This is the hard lower half of an 80 mm pet ball, under a soft skin moulded on later. Datum: ball centre, z up the axis.

- Upper half, removed by hand: internal right-hand thread, pitch 2.5, root radius 34.9, crest 34.0. Its rim seats at z = 0, out to radius 38.
- A drive core, 62 mm across, drops in from above. Its 6.5 mm square head stands at z = -35, is 5.9 mm long and turns the shell with 14.4 mN m. A small moulding stub may stand on its end.
- The skin, 2 mm thick, ends at radius 40. A soft ring covers the equator from z = -2.5. Neither may pull off.
- Lamps in the core must show outside, between latitudes 39 and 46 degrees.
- Loads: a 5 mm tooth with 300 N; in a fall 220 N sideways on the head at z = -31.1.
- 200,000 a year.

Teeth and light together point to milky PC, injection moulded. The dome is 2.4 mm thick, from radius 35.6 to 38.

A full hemisphere below a neck of 32 mm radius would trap the mould's core. So the inside narrows by 1 degree from the neck down until it meets the sphere, and the outside follows from radius 34.4, which keeps the wall even; the skin fills the difference.

The neck rises to z = 10 with three turns of trapezoid thread, crest radius 34.7: 0.2 mm short of the mating root, 0.7 mm of overlap. A flange at the equator stops the upper rim, and a groove in its edge keys the ring. Two slides form thread and groove.

Five windows stand flush at radius 40, with 5 mm gaps where the skin stays in one piece. The skin runs through ten 3 mm holes and locks behind them with heads 6 mm across and 0.6 mm high; the holes widen inward by only 0.1 mm, too little to hold a soft skin alone. The head drops into a 6.7 mm square socket, 5.4 mm deep, with 1.7 mm walls, four gussets against the fall, and a small well for the stub.

CAD program (CadQuery, mm):

```python
"""Lower liner."""

import math
import cadquery as cq

BALL_R = 40
LINER_R, ROOM_R = 38, 35.6  # under a tooth of 5 mm this wall first yields at 430 N
DRAFT, RIB_DRAFT = 1, 0.5
RING_HALF = 2.5
CATCH_AT, CATCH = -1.3, 0.6  # the groove of the flange that the ring is moulded into
BAND_LATITUDES = (38.9, 46.1)
WINDOWS, BRIDGE, FIRST_BRIDGE = 5, 5, 15.5  # light windows of the lower half
LUGS = 10
LUG_CIRCLE_R = 22
LUG_STEM = 3
NECK_BORE_R, NECK_R, NECK_TOP, WAIST_R = 32, 33.8, 10, 34.4
PITCH, THREAD_DEPTH, THREAD_BASE, THREAD_CREST = 2.5, 0.9, 1.5, 0.5  # right-hand trapezoid thread
THREAD_START = 1.3
NECK_TURNS = 3
SOCKET_MOUTH, SOCKET_FLOOR, SOCKET_WALL, GUSSET_R = -29.6, -35, 1.7, 9.5  # in a fall along the axis the core lands on the socket's mouth
STUB_WELL_D, STUB_WELL = 2.6, 0.5  # in the socket's floor, for the moulding stub on the head's end
SOCKET_LEAD_IN = 0.7
PLAY, LEAD_IN = 0.2, 0.5  # running play of moulded seats, and their chamfers
FIT = 0.1
RIB = 1.1
SQUARE = 6.5


def tan(degrees):
    return math.tan(math.radians(degrees))


def other_leg(radius, leg):
    return math.sqrt(radius ** 2 - leg ** 2)


def turned(outline):
    """A solid of revolution about z from (radius, height) corners."""
    return cq.Workplane("XZ").polyline(outline).close().revolve(360, (0, 0, 0), (0, 1, 0))


def dome(radius):
    """The upper half of a sphere."""
    middle = radius * math.sqrt(0.5)
    return (
        cq.Workplane("XZ")
        .lineTo(radius, 0)
        .threePointArc((middle, middle), (0, radius))
        .close()
        .revolve(360, (0, 0, 0), (0, 1, 0))
    )


def band_edges():
    """Radius and height of the light band's outer and inner edge."""
    return [(BALL_R * math.cos(math.radians(a)), BALL_R * math.sin(math.radians(a))) for a in BAND_LATITUDES]


def band_flanks():
    """The drafted ring whose share of the shell is the light band."""
    (outer, low), (inner, high) = band_edges()
    return turned([(outer + low * tan(DRAFT), 0), (outer - (BALL_R - low) * tan(DRAFT), BALL_R),
                   (inner + (BALL_R - high) * tan(DRAFT), BALL_R), (inner - high * tan(DRAFT), 0)])


def light_band():
    """The liner's rib that stands flush with the skin; bridges of skin break it into windows."""
    band = dome(BALL_R).cut(dome(LINER_R - 1)).intersect(band_flanks())
    (outer, low), (inner, _) = band_edges()
    flare = 2 * 20 * tan(RIB_DRAFT)
    bridge = (
        cq.Workplane("XY", origin=((outer + inner) / 2, 0, low - 10))
        .rect(10, BRIDGE)
        .workplane(offset=20)
        .rect(10 + flare, BRIDGE + flare)
        .loft()
    )
    for k in range(WINDOWS):
        band = band.cut(bridge.rotate((0, 0, 0), (0, 0, 1), FIRST_BRIDGE + k * 360 / WINDOWS))
    return band.mirror("XY")


def lug_holes():
    """They widen inward, so that the stems dovetail in them."""
    middle, reach = other_leg(ROOM_R + 1, LUG_CIRCLE_R), 8
    post = cq.Solid.makeCone(LUG_STEM / 2 - reach * tan(DRAFT), LUG_STEM / 2 + reach * tan(DRAFT), 2 * reach)
    return (
        cq.Workplane("XY", origin=(0, 0, -middle - reach))
        .polarArray(LUG_CIRCLE_R, 180 / LUGS, 360, LUGS)
        .eachpoint(lambda place: post.moved(place), True)
    )


def thread(root, crest, start, turns):
    """The shell's thread in half turns, from a root radius to a crest radius, the first at that height on +x."""
    sunk = root + math.copysign(0.3, root - crest)
    path = cq.Wire.makeHelix(PITCH, PITCH / 2, root, center=cq.Vector(0, 0, start))
    turn = (
        cq.Workplane("XZ")
        .polyline([(sunk, start - THREAD_BASE / 2), (root, start - THREAD_BASE / 2), (crest, start - THREAD_CREST / 2),
                   (crest, start + THREAD_CREST / 2), (root, start + THREAD_BASE / 2), (sunk, start + THREAD_BASE / 2)])
        .close()
        .sweep(cq.Workplane(obj=path), isFrenet=True)
        .val()
    )
    return [turn.moved(cq.Location(cq.Vector(0, 0, k * PITCH / 2), cq.Vector(0, 0, 1), 180 * k))
            for k in range(round(2 * turns))]


def cup(radius, wall_r, draft):
    """The lower half of a sphere, its side cut back to a drafted wall of that radius at the equator."""
    wall = turned([(0, 0), (wall_r, 0), (wall_r - BALL_R * tan(draft), BALL_R), (0, BALL_R)])
    return dome(radius).intersect(wall).mirror("XY")


def catch(radius):
    """The groove that keys the ring to the flange, from below upward."""
    return [(radius, CATCH_AT - CATCH), (radius - CATCH, CATCH_AT - CATCH / 3), (radius - CATCH, CATCH_AT + CATCH / 3), (radius, CATCH_AT + CATCH)]


def lower_room():
    """The inside of the lower liner and of its neck."""
    mouth = NECK_BORE_R + (NECK_TOP - LEAD_IN) * tan(DRAFT)
    neck = turned([(0, 0), (NECK_BORE_R, 0), (mouth, NECK_TOP - LEAD_IN), (mouth + LEAD_IN, NECK_TOP), (0, NECK_TOP)])
    return cup(ROOM_R, NECK_BORE_R, DRAFT).union(neck)


def neck_thread():
    """Both its ends run out into the neck."""
    first, *middle, last = thread(NECK_R, NECK_R + THREAD_DEPTH, THREAD_START, NECK_TURNS)
    run_out = cq.Workplane("YZ", origin=(NECK_R + PLAY, 0, 0)).rect(100, 100).extrude(10).val()
    return cq.Workplane("XY").newObject([first.cut(run_out), *middle, last.cut(run_out)])


def socket_block(side):
    """The socket's outside, from the liner's wall up to the mouth."""
    height = ROOM_R + 0.8 + SOCKET_MOUTH
    flare = height * tan(DRAFT)
    foot = cq.Sketch().rect(side + 2 * flare, side + 2 * flare).vertices().fillet(SOCKET_WALL + flare)
    mouth = cq.Sketch().rect(side, side).vertices().fillet(SOCKET_WALL)
    return (
        cq.Workplane("XY", origin=(0, 0, SOCKET_MOUTH - height))
        .placeSketch(foot, mouth.moved(cq.Location(cq.Vector(0, 0, height))))
        .loft()
    )


def socket_gusset(x0):
    """The rib on +x that props the socket, sloped off toward the wall."""
    slope = cq.Plane(origin=(GUSSET_R - 0.5, 0, -other_leg(ROOM_R, GUSSET_R) - 0.3), xDir=(0, 1, 0), normal=(1, 0, 1))
    return (
        cq.Workplane("XY", origin=(0, 0, -ROOM_R - 0.4))
        .moveTo((x0 + GUSSET_R) / 2, 0)
        .rect(GUSSET_R - x0, 2 * RIB * 0.6)
        .extrude(ROOM_R + 0.4 + SOCKET_MOUTH - 1, taper=DRAFT)
        .cut(cq.Workplane(slope).rect(20, 20).extrude(10))
    )


def make_lower_liner():
    across = SQUARE + PLAY
    flange = turned([(0, -RING_HALF), (LINER_R, -RING_HALF), *catch(LINER_R), (LINER_R, 0), (NECK_R, 0),
                     (NECK_R, NECK_TOP - LEAD_IN / 2), (NECK_R - LEAD_IN / 2, NECK_TOP), (0, NECK_TOP)])
    liner = (
        cup(LINER_R, WAIST_R, DRAFT)
        .union(light_band())
        .union(flange)
        .cut(lower_room())
        .cut(lug_holes())
        .union(socket_block(across + 2 * SOCKET_WALL))
    )

    gusset = socket_gusset(across / 2 + 1)
    for k in range(4):
        liner = liner.union(gusset.rotate((0, 0, 0), (0, 0, 1), 90 * k))

    depth = SOCKET_MOUTH - SOCKET_FLOOR
    mouth = across + 2 * depth * tan(RIB_DRAFT)
    socket = (
        cq.Workplane("XY", origin=(0, 0, SOCKET_FLOOR))
        .rect(across, across)
        .workplane(offset=depth)
        .rect(mouth, mouth)
        .loft()
    )
    reach = across / 2 + 0.5
    liner = (
        liner.cut(socket)
        .edges(cq.selectors.BoxSelector((-reach, -reach, SOCKET_MOUTH - FIT), (reach, reach, SOCKET_MOUTH + FIT)))
        .chamfer(SOCKET_LEAD_IN)
    )

    stub_well = cq.Solid.makeCone(STUB_WELL_D / 2 - FIT, STUB_WELL_D / 2, STUB_WELL,
                                  pnt=cq.Vector(0, 0, SOCKET_FLOOR - STUB_WELL))
    return liner.cut(cq.Workplane(obj=stub_well)).union(neck_thread())


result = make_lower_liner()
```
